A short shaft takes the belt drive of a robot's last axis into its wrist, where a mitre gear turns it downward. Please work from the wrist centre, distances outward along the shaft.

The mitre gear has an 8 mm bore, lies from 11 to 22.5 and has an M4 set screw at 19.2. A ground ring of 8 by 10 fills 22.5 to 25.5 and passes the gear's thrust on. Two 688 bearings (8 × 16 × 5, extra internal play) lie at 25.5 to 30.5 and 46 to 51. The belt pulley, also 8 mm bore, lies from 55 to 75.2 with an M4 set screw at 60.2; its belt runs at 68.85.

Peak torque is 0.85 N m and the belt then pulls with 59 N. Speed reaches 4300 rpm. The inner end runs in grease. 300 a year.

The bores fix the diameter at 8 mm, so the question is whether that is enough. The belt pulls 20 mm outside the second bearing: 59 N × 20 mm / 50 mm³ = 24 MPa, and about twice that if pretension doubles the pull. C45 takes it without hardening.

The shaft is 64 mm long, from 11 to 75. Between the bearings it thickens to a collar of 10, which sets both inner rings apart and takes the thrust. The two seats are ground to 8.008, a light press, which the bearings' extra play allows for. The ends are 7.98, so gear, ring and pulley slide on.

Flats 0.5 deep, under the gear and under the pulley, give the set screws a face to bear on. They also keep burrs below the diameter, so the parts come off again. It is turned in a collet, milled for the flats and then ground.

The part in CadQuery (millimetres):

```python
"""Bevel shaft."""

import cadquery as cq

FLAT = 0.5
MITRE_BACK = 22.5
B688 = (8, 16, 5)
PULLEY_Y = 55
CROSS_BEARINGS = (25.5, 46)
CROSS_ENDS = (11, 75)
SHAFT_COLLAR, SHAFT_SLIP, BEARING_FIT = 10, 0.02, 0.008  # seats ground to m5, for bearings with C3 play
CROSS_FLATS = ((CROSS_ENDS[0] - 1, MITRE_BACK - 0.5), (PULLEY_Y - 1, CROSS_ENDS[1] + 1))


def bevel_shaft(ends, bearings):
    """A collar lies between its two bearing seats."""
    (low, high), plain, seat = bearings, (B688[0] - SHAFT_SLIP) / 2, (B688[0] + BEARING_FIT) / 2
    return [
        (0, ends[0]),
        (0, ends[1]),
        (plain - 0.5, ends[1]),
        (plain, ends[1] - 0.5),
        (plain, high + B688[2] + 1),
        (seat, high + B688[2]),
        (seat, high),
        (SHAFT_COLLAR / 2, high),
        (SHAFT_COLLAR / 2, low + B688[2]),
        (seat, low + B688[2]),
        (seat, low),
        (plain, low - 1),
        (plain, ends[0] + 0.5),
        (plain - 0.5, ends[0]),
    ]


CROSS_SHAFT_PROFILE = bevel_shaft(CROSS_ENDS, CROSS_BEARINGS)

shaft = cq.Workplane("XZ").polyline(CROSS_SHAFT_PROFILE).close().revolve(360, (0, 0, 0), (0, 1, 0))

for start, end in CROSS_FLATS:
    shaft = shaft.cut(
        cq.Workplane("XY")
        .box(FLAT + 1, 12, end - start, centered=(False, True, False))
        .translate((B688[0] / 2 - FLAT, 0, start))
    )

result = shaft
```
